Design the body of a small wiring box that rides on a gantry's carriage in coolant mist and must reach IP54 once closed. Two flat 2 mm side pieces and a flat front rim, 150 x 200 mm outside, are separate and get joined to it; the rim's back lies 100 mm in front of the mounting face.

The box stands upright against a steel plate with four M5 threads, 90 mm apart across and 140 mm in height. Inside goes a 100 x 110 mm circuit board on four standoffs, 90 x 100 mm apart, which need 4.2 mm holes. A ten-pole plug housing goes on top: window 66 x 35 mm, four M4 screws at 83 x 32 mm. Three M20 cable glands take leads that come from below. We make 40 a year.

To keep out mist I want few seams, so back, top and bottom are one strip of 2 mm DC01 bent into a U, 200 mm high and 100 mm deep. It is 146 mm wide, and the two 2 mm sides bring it to the rim's 150 mm. The open edges are straight, which suits a continuous weld to sides and rim.

The glands go through the bottom wall, where coolant runs off them. Their 20.5 mm holes are staggered: two 84 mm apart and 40 mm from the back, the third between them at 65 mm. That leaves room to turn each nut. The plug's window and its four 4.5 mm holes are centred in the top wall.

The back has four 5.5 mm mounting holes and, between them in height, the four for clinched standoffs. Left open, these eight holes would miss IP54: coolant creeps in behind the box, and would pass the screws and the standoffs' open bores. So each M5 screw has a rubber-bonded sealing washer under its head, and each standoff gets a dab of sealant that fills its open end at the back, after coating and before the box is screwed on. Sheet work needs no tooling at this number. Powder coat follows welding.

The part in build123d (millimetres):

```python
"""Junction box, laid on its back: the mounting face is on z = 0, the bottom wall on y = 0, and y runs up the box."""

import math
from collections import namedtuple
from build123d import *

RIGHT, REAR, UP = Vector(1, 0, 0), Vector(0, 1, 0), Vector(0, 0, 1)
FRONT = -REAR
DOWN = -UP
Holes = namedtuple("Holes", "kind size points way depth seat wide", defaults=[0, 0])  # seat: a counterbore's depth; wide: a bought part's own clearance hole
Fold = namedtuple("Fold", "thick path x0 x1 holes cuts", defaults=[(), ()])  # cuts: (leg, outline on that leg)
Plug = namedtuple("Plug", "size pitch window hood")
CLEARANCE = {3: 3.4, 4: 4.5, 5: 5.5, 6: 6.6, 8: 9, 12: 13.5, 16: 20}  # by screw size; M16's is wide, for a shift of 2 each way
COUNTERBORE = {5: 10, 6: 11, 8: 15}
PITCH = {3: 0.5, 4: 0.7, 5: 0.8, 6: 1, 8: 1.25, 12: 1.75, 16: 2}
LEAD_IN = 0.5


def at(origin, z=UP, x=None, y=None):
    """A place, by its origin, its z and one more of its axes."""
    return Plane(origin, x_dir=y.cross(z) if y else x, z_dir=z).location


def point(place, p=(0, 0, 0)):
    return (place * Pos(p)).position


def turned(place, way):
    return point(place, way) - place.position


def rectangle(x0, x1, y0, y1, radius=0):
    return [(x0, y0, radius), (x1, y0, radius), (x1, y1, radius), (x0, y1, radius)]


def centred(length, width, radius=0, x=0, y=0):
    return rectangle(x - length / 2, x + length / 2, y - width / 2, y + width / 2, radius)


def grid(xs, ys):
    return [(x, y) for x in xs for y in ys]


def both(size, about=0):
    return about - size, about + size


def from_top(kind, size, spots, thick, seat=None):
    """Holes through a plate that lies on z = 0."""
    seat = seat or (size + 0.5 if kind == "counterbore" else 0)
    return Holes(kind, size, [Vector(x, y, thick) for x, y in spots], DOWN, thick, seat)


def mating(holes, places, host, depth, kind="tap", gap=0):
    """The holes in a host for the screws or pins that pass through the pieces at these places."""
    into = [host.inverse() * place for place in places]
    points = [point(place, p + holes.way * (holes.depth + gap)) for place in into for p in holes.points]
    return Holes(kind, holes.size, points, turned(into[0], holes.way), depth)


TRUNK_PLUG = Plug("10B", 83, 66, 72)
PLUG_FLANGE = 5
PLUG_WINDOW = 35


def plug_holes(plug):
    return from_top("clear", 4, grid(both(plug.pitch / 2), both(16)), PLUG_FLANGE)


def with_holes(piece, *holes):
    return piece._replace(holes=[*piece.holes, *holes])


def bend_radius(thick):
    """Inside, as the brake's die for that thickness gives it."""
    return {2: 2.5, 3: 3, 4: 5, 5: 6, 6: 8}[thick]


BOX_WIDTH, BOX_HEIGHT, BOX_DEPTH, BOX_T = 150, 200, 100, 2
GLAND_D = 20
BODY_SCREWS = from_top("clear", 5, grid(both(45), both(70, BOX_HEIGHT / 2)), BOX_T)  # with a sealing washer under each head
BOX_BODY = Fold(BOX_T, [(0, BOX_DEPTH), (0, 0), (BOX_HEIGHT, 0), (BOX_HEIGHT, BOX_DEPTH)], *both(BOX_WIDTH / 2 - BOX_T), [BODY_SCREWS])
BOARD_WIDTH = 100
BOARD_HEIGHT = 110
BOARD_T = 1.6
STANDOFF = 8
STANDOFF_D = 4.2  # each standoff's open end is filled with sealant at the back
BOARD_HOLES = from_top("cut", 3.2, grid(both(BOARD_WIDTH / 2 - 5), both(BOARD_HEIGHT / 2 - 5)), BOARD_T)
BOARD_IN_BOX = Pos(0, BOX_HEIGHT / 2, STANDOFF)
GLANDS_IN_BOX = [at((x, 0, z), FRONT, RIGHT) for x, z in ((-42, 40), (42, 40), (0, 65))]  # Y sensors, Z sensors, tool
HOOD_IN_BOX = at((0, BOX_HEIGHT, BOX_DEPTH / 2), REAR, RIGHT)


def opening(d, places, host=Pos(), depth=BOX_T):
    return mating(Holes("cut", d, [Vector()], DOWN, 0), places, host, depth, "cut")


JUNCTION_BOX = with_holes(BOX_BODY, opening(GLAND_D + 0.5, GLANDS_IN_BOX), mating(plug_holes(TRUNK_PLUG), [HOOD_IN_BOX], Pos(), BOX_T, "clear"),
                          mating(BOARD_HOLES._replace(size=STANDOFF_D), [BOARD_IN_BOX], Pos(), BOX_T, "drill", STANDOFF - BOX_T)
                          )._replace(cuts=[(2, centred(TRUNK_PLUG.window, PLUG_WINDOW, 2, 0, BOX_DEPTH / 2))])
HANGING = (Align.CENTER, Align.CENTER, Align.MAX)


def rounded(outline):
    """Each corner of an outline as (start, middle, end) of its arc; a sharp one has them all alike."""
    corners = [Vector(*c[:2]) for c in outline]
    for i, corner in enumerate(corners):
        radius = outline[i][2] if len(outline[i]) > 2 else 0
        back, on = (corners[i - 1] - corner).normalized(), (corners[(i + 1) % len(corners)] - corner).normalized()
        half = math.radians(back.get_angle(on)) / 2
        reach = radius / math.tan(half)
        yield corner + back * reach, corner + (back + on).normalized() * (radius / math.sin(half) - radius), corner + on * reach


def contour(outline, plane=Plane.XY):
    arcs = list(rounded(outline))
    with BuildSketch(plane) as sketch:
        with BuildLine():
            for (start, middle, end), following in zip(arcs, arcs[1:] + arcs[:1]):
                if (end - start).length > 1e-6:
                    ThreePointArc(start, middle, end)
                if (following[0] - end).length > 1e-6:
                    Line(end, following[0])
        make_face()
    return sketch.sketch


def diameter(holes):
    return (holes.wide or CLEARANCE[holes.size]) if holes.kind in ("clear", "counterbore") else holes.size


def drilled_depth(holes):
    """A blind thread's tap drill goes three pitches further."""
    return holes.depth + 3 * PITCH[holes.size]


def mouths(holes, sunk=0):
    return [Plane(p + holes.way * sunk, z_dir=-holes.way).location for p in holes.points]


def drill(groups):
    for holes in groups:
        with Locations(mouths(holes)):
            if holes.kind == "counterbore":
                CounterBoreHole(diameter(holes) / 2, COUNTERBORE[holes.size] / 2, holes.seat, holes.depth)
            elif holes.kind != "slot":
                Hole(diameter(holes) / 2, holes.depth)
            if holes.kind in ("bore", "paired", "socket"):
                Cone(holes.size / 2, holes.size / 2 + LEAD_IN, LEAD_IN, align=HANGING, mode=Mode.SUBTRACT)
            if holes.kind == "socket":
                with Locations((0, 0, -holes.depth)):
                    Cone(0, holes.size / 2, 0.3 * holes.size, align=HANGING, mode=Mode.SUBTRACT)
            if holes.kind == "blind":
                Hole((holes.size - PITCH[holes.size]) / 2, drilled_depth(holes))


def leg_plane(fold, leg):
    start, end = (Vector(0, *p) for p in fold.path[leg:leg + 2])
    return Plane(start, x_dir=RIGHT, z_dir=RIGHT.cross((end - start).normalized()))


def bend_angles(fold):
    ways = [math.atan2(b[1] - a[1], b[0] - a[0]) for a, b in zip(fold.path, fold.path[1:])]
    return [(second - first + math.pi) % math.tau - math.pi for first, second in zip(ways, ways[1:])]


def folded_section(fold):
    """The sheet lies to the left of its path."""
    inner, outer = bend_radius(fold.thick), bend_radius(fold.thick) + fold.thick
    normals = [leg_plane(fold, leg).z_dir for leg in range(len(fold.path) - 1)]
    near, far = [], []
    for (y, z), before, after, turn in zip(fold.path, normals[:1] + normals, normals + normals[-1:], [0, *bend_angles(fold), 0]):
        shift = (before + after) * (fold.thick / (1 + before.dot(after)))
        near.append((y, z, turn and (outer if turn > 0 else inner)))
        far.append((y + shift.Y, z + shift.Z, turn and (inner if turn > 0 else outer)))
    return contour(near + far[::-1], Plane.YZ.offset(fold.x0))


fold = JUNCTION_BOX

with BuildPart() as part:
    extrude(folded_section(fold), fold.x1 - fold.x0, RIGHT)
    for leg, outline in fold.cuts:
        extrude(contour(outline, leg_plane(fold, leg)), fold.thick + bend_radius(fold.thick), both=True, mode=Mode.SUBTRACT)
    drill(fold.holes)

result = part.part
```
